A ring is needed to set the air gaps at the thrust collar of a 40,000 rpm spindle, where the collar, 50 mm across and 9.97 mm thick, must run with 0.015 mm of air on each side between two fixed bronze plates. The ring sits between those plates in a 66 mm bore, and four M4 screws at the spindle's rear clamp the whole stack through it. Spent air leaves the collar's rim by three 2 mm holes in one plate, centred 25 mm from the axis, and they must stay open; the air is clean and dry, nothing rubs on the ring, and we make 200 spindles a year.

The one size that matters is the thickness: 9.97 + 2 × 0.015 = 10.00 mm. An error of 0.005 mm would change the total gap by a sixth, so the ring is turned from hollow bar with 0.03 mm to spare and then lapped to suit its collar. Lapping also makes the faces flat and parallel, and a tilted plate would close the gap on one side.

Nothing slides on it, so it needn't be bronze like the plates. Stainless 303 turns easily and doesn't rust in the air stream.

The outside is 65.98 mm, a sliding fit in the bore. The inside is 52 mm, which clears the collar by 1 mm and just uncovers the vents, whose outer edges lie 26 mm from the axis. That leaves a 7 mm wall to carry the clamping force straight from plate to plate. All edges have 0.6 mm chamfers, so that no burr can hold the faces apart.

CAD program (FreeCAD, mm):

```python
"""Thrust spacer. Thicker than the collar by the two air gaps."""

import FreeCAD as App
import Part
from FreeCAD import Vector

barrel_bore = 66
collar_t = 10  # the collar's room between the plates: its own 9.97 and two air gaps of 0.015
collar_d = 50


def chamfered_bush(outside, inside, z, edge=0.3):
    base = Vector(0, 0, z[0])
    height = z[1] - z[0]
    bush = Part.makeCylinder(outside / 2, height, base).cut(Part.makeCylinder(inside / 2, height, base))
    rims = [e for e in bush.Edges if isinstance(e.Curve, Part.Circle)]
    return bush.makeChamfer(edge, rims)


plate_d = barrel_bore - 0.02

result = chamfered_bush(plate_d, collar_d + 2, (0, collar_t), 0.6)
Part.show(result)
```
